A 27.8 mm sapphire window lies flush in the front face of a swinging camera pod, and this part must keep it pressed on its seal with about 100 N without narrowing the 22 mm view. The face is 40 mm ahead of the swing axis and 44 mm wide; the pod swings between cheeks 50 mm apart, with the fork's root 49.5 mm from the axis, and knocks against pipe walls in sewage. Yearly need: 150.

The bezel is the camera's most exposed edge, so it is milled from stainless 316 bar.

It is 5 mm thick, 44 mm wide and 49 mm high, which leaves 0.5 mm to each cheek. Its outside follows a sphere of 49 mm radius about the swing centre. Every point stays within the 49.5 mm available at the fork's root, and there is no square corner to catch. A ball mill cuts this rim in circles.

The 22 mm opening overlaps the window by 2.9 mm all round and holds it against its seal. Over the outer 2.5 mm it widens to 27 mm at 45°, so the edge stays out of the view.

Four M2 screws at ±12.8 and ±12 mm pass outside the window. Each takes about 25 N of the seal's force. Their heads are sunk 2 mm to lie level with the front face.

CAD program (build123d, mm):

```python
"""Lens bezel."""

import math
from functools import cache
from build123d import *

POD_R = 49
POD_HALF = 24.5
POD_FRONT = 40
POD_NOSE = 22
BEZEL_T, BEZEL_SCREWS = 5, [(x, y) for x in (-12.8, 12.8) for y in (-12, 12)]
CLEAR = {1.6: 1.8, 2: 2.4, 2.5: 2.9, 3: 3.4, 4: 4.5, 5: 5.5, 6: 6.6, 8: 9}  # ISO 273
HEAD = {2: 3.8, 2.5: 4.5, 3: 5.5, 4: 7, 5: 8.5, 6: 10, 8: 13}  # ISO 4762
UP = (0, 0, 1)


def at(x, y, z, out=UP):
    """A place on a face that looks along out."""
    return Location(Plane((x, y, z), z_dir=out))


def on(points, z, out=UP):
    return [at(x, y, z, out) for x, y in points]


def half_section(*points):
    """A profile through (radius, z) points, to be revolved about z."""
    with BuildSketch(Plane.XZ) as section:
        with BuildLine():
            Polyline(*points, close=True)
        make_face()
    return section.sketch


@cache
def cutter(*points):
    return Solid.revolve(half_section(*points).face(), 360, Axis.Z)


def cut(places, *points):
    with Locations(*places):
        add(cutter(*points), mode=Mode.SUBTRACT)


def counterbore(places, m, sunk, depth):
    """For ISO 4762."""
    r, top = CLEAR[m] / 2, math.ceil(HEAD[m] * 2 + 1) / 4
    cut(places, (0, 0), (top, 0), (top, -sunk), (r, -sunk), (r, -depth), (0, -depth))


@cache
def make_lens_bezel():
    """From the pod's front face."""
    with BuildPart() as bezel:
        with Locations((0, 0, -POD_FRONT)):
            Sphere(POD_R)
        Box(2 * POD_NOSE, 2 * POD_HALF, BEZEL_T, align=(Align.CENTER, Align.CENTER, Align.MIN), mode=Mode.INTERSECT)
        cut([at(0, 0, BEZEL_T)], (0, 0), (13.5, 0), (11, -2.5), (11, -BEZEL_T), (0, -BEZEL_T))
        counterbore(on(BEZEL_SCREWS, BEZEL_T), 2, 2, BEZEL_T)
    return bezel.part


result = make_lens_bezel()
```
